- Seats the foot of a rubber spring on a skateboard truck and keeps it centred while the spring is squeezed and rocked.
- Datum: the flat top of the aluminium tower below, on the axis of the steel post that rises through it.
- Tower top: about 21 × 20 mm, with edges rounded 1.2 mm.
- Post: 9.525 mm across.
- Spring: hard rubber, about 24.7 mm across at its foot, which can be moulded to suit. Its underside sits 1.5 mm above the datum.
- Above: a rocking casting that comes down to 6 mm over the datum within 15 mm of the axis.
- Load: 670 N in a landing, on top of the spring's preload, often to one side.
- Rain and road grit.
- 100,000 a year, at a cost of cents.

A flat ring would carry the load but let the rubber creep sideways, so the washer is a shallow dish. It is blanked from 1.52 mm S355 strip, dished, and pierced last, so that forming cannot pull the hole out of round. Zinc plating keeps off rust.

The base is flat for about 18 mm, close to the flat of the tower's top, before it bends up at 45°. The inside bend radius is 3 mm, about twice the thickness, which is easy on the strip and on the rubber. The rim is 28.5 mm across and 4.4 mm high. It wraps the lowest 2.9 mm of the spring, yet stays 1.6 mm under the rocking casting's lowest reach.

The 9.8 mm hole slides freely over the post with 0.14 mm a side.

CAD program (FreeCAD, mm):

```python
"""Lower cup washer."""

import FreeCAD as App
import Part
from FreeCAD import Vector
from math import cos, radians, sin, tan

CUP_T, CUP_HOLE, CUP_BEND = 1.52, 9.8, 3
LOWER_CUP = dict(d=28.5, flat=21.8, high=4.4, slope=45)


def dish(cup, level):
    """The room over a cup washer's underside (level 0), or over its inside (level CUP_T)."""
    d, slope = cup["d"], radians(cup["slope"])
    corner = cup["flat"] / 2 - level * tan(slope / 2)
    bend = CUP_BEND + CUP_T - level
    setback = bend * tan(slope / 2)  # from the corner to the ends of the bend
    start = Vector(corner - setback, 0, level)
    middle = start + Vector(bend * sin(slope / 2), 0, bend * (1 - cos(slope / 2)))
    end = Vector(corner + setback * cos(slope), 0, level + setback * sin(slope))
    arc = Part.Arc(start, middle, end).toShape()
    lines = Part.makePolygon([
        end,
        Vector(d, 0, level + (d - corner) * tan(slope)),
        Vector(d, 0, d),
        Vector(0, 0, d),
        Vector(0, 0, level),
        start,
    ])
    profile = Part.Face(Part.Wire([arc] + lines.Edges))
    return profile.revolve(Vector(0, 0, 0), Vector(0, 0, 1), 360)


cup = LOWER_CUP

washer = (
    Part.makeCylinder(cup["d"] / 2, cup["high"])
    .cut(Part.makeCylinder(CUP_HOLE / 2, cup["high"]))
    .common(dish(cup, 0))
    .cut(dish(cup, CUP_T))
)

result = washer
Part.show(result)
```
